Design the landing leg for a drone's front left corner; turned half round, it also serves at the rear right. That is two per aircraft, 400 a year.

Datum is the leg's top end; distances are outboard (left), forward and down, in mm. A socket with a 22.1 bore holds the leg upright over the first 54, with an M4 cross bolt running left to right at 42 down. A clamp with a 22 bore, 18 long, grips it at (19.3, 29.6, 157), on a straight line from (0, 0, 80) to (118, 181, 551). From there the leg turns back to run level rearward and ends at (118, 0.5, 551), where a spigot, turned to suit your bore, goes 25 deep.

A foam sleeve of 42 outside diameter is pushed on over the lower bend and stands on the ground. In a hard landing the leg takes 335 N upward, at worst at (118, 102, 572).

Socket and clamp both ask for a 22 mm round leg, so one bent tube does the whole job without a joint at the heel.

The landing force acts 118 mm outboard and 102 mm forward of the socket, a lever of 156 mm. With 335 N that makes 52 N m. A 2 mm wall gives 577 mm³ and 90 MPa. In aluminium 6061-T6 the tube yields at about 160 N m, so it also survives a landing on two legs.

Both bends have a radius of 55 mm, 2.5 times the diameter, which bends cleanly in soft tube; it is hardened to T6 afterwards. The upper bend starts 68 mm down, 14 mm below the socket's mouth. The heel leaves about 100 mm of straight tube at the end, ample for the spigot.

The cross bolt's 4.5 mm hole is drilled in a jig after bending, so it lines up with the leg's rake. The ends are chamfered to enter the socket and the foam.

CAD program (CadQuery, mm):

```python
"""Left leg."""

import math
import cadquery as cq

ARM_Z = 610
CLEAR = {3: 3.4, 4: 4.5, 5: 5.5, 6: 6.6}
EDGE = 0.5  # lead-in chamfer
BRACE_R = 250
BRACE_Z = -13
GEAR_D = 22
LEG_WALL = 2
LEG_ALONG = 172  # from the drone's side arm to the leg's socket, along the brace, the frame tube that carries it
SADDLE_FLOOR = -21
SOCKET_ROOF = 4
SOCKET_BOLT_Z = -80
KNEE_Z, LEG_BEND_R, SKID_X, HEEL_Y = -118, 55, 282, 330
FOAM_D = 42
COUPLER_Y = 137
COUPLER_L = 25
BRACE_WAY = cq.Vector(-math.sin(math.radians(30)), math.cos(math.radians(30)), 0)
SOCKET_Z = BRACE_Z + SADDLE_FLOOR
GEAR_TOP_Z = SOCKET_Z - SOCKET_ROOF
SKID_Z = FOAM_D / 2 - ARM_Z
LEG_TOP = cq.Vector(BRACE_R, 0, GEAR_TOP_Z) + BRACE_WAY * LEG_ALONG
KNEE, HEEL = cq.Vector(LEG_TOP.x, LEG_TOP.y, KNEE_Z), cq.Vector(SKID_X, HEEL_Y, SKID_Z)
LEG_POINTS = [p - LEG_TOP for p in (LEG_TOP, KNEE, HEEL, cq.Vector(SKID_X, COUPLER_Y + COUPLER_L / 2, SKID_Z))]


def bent_tube(points, radius, d, bore, lead_in):
    """A tube that starts square to Z, with its outer end edges chamfered."""
    path = cq.Wire.makePolygon(points).fillet(radius)
    return (
        cq.Workplane("XY", origin=points[0].toTuple())
        .circle(d / 2)
        .circle(bore / 2)
        .sweep(path)
        .faces("%PLANE")
        .edges(cq.selectors.RadiusNthSelector(-1))
        .chamfer(lead_in)
    )


GEAR_BOLT_DOWN = GEAR_TOP_Z - SOCKET_BOLT_Z


def leg_points(hand):
    return [cq.Vector(hand * p.x, p.y, p.z) for p in LEG_POINTS]


hand = -1

bolt_hole = (
    cq.Workplane("YZ", origin=(0, 0, -GEAR_BOLT_DOWN))
    .circle(CLEAR[4] / 2)
    .extrude(GEAR_D / 2, both=True)
)

result = bent_tube(leg_points(hand), LEG_BEND_R, GEAR_D, GEAR_D - 2 * LEG_WALL, EDGE).cut(bolt_hole)
```
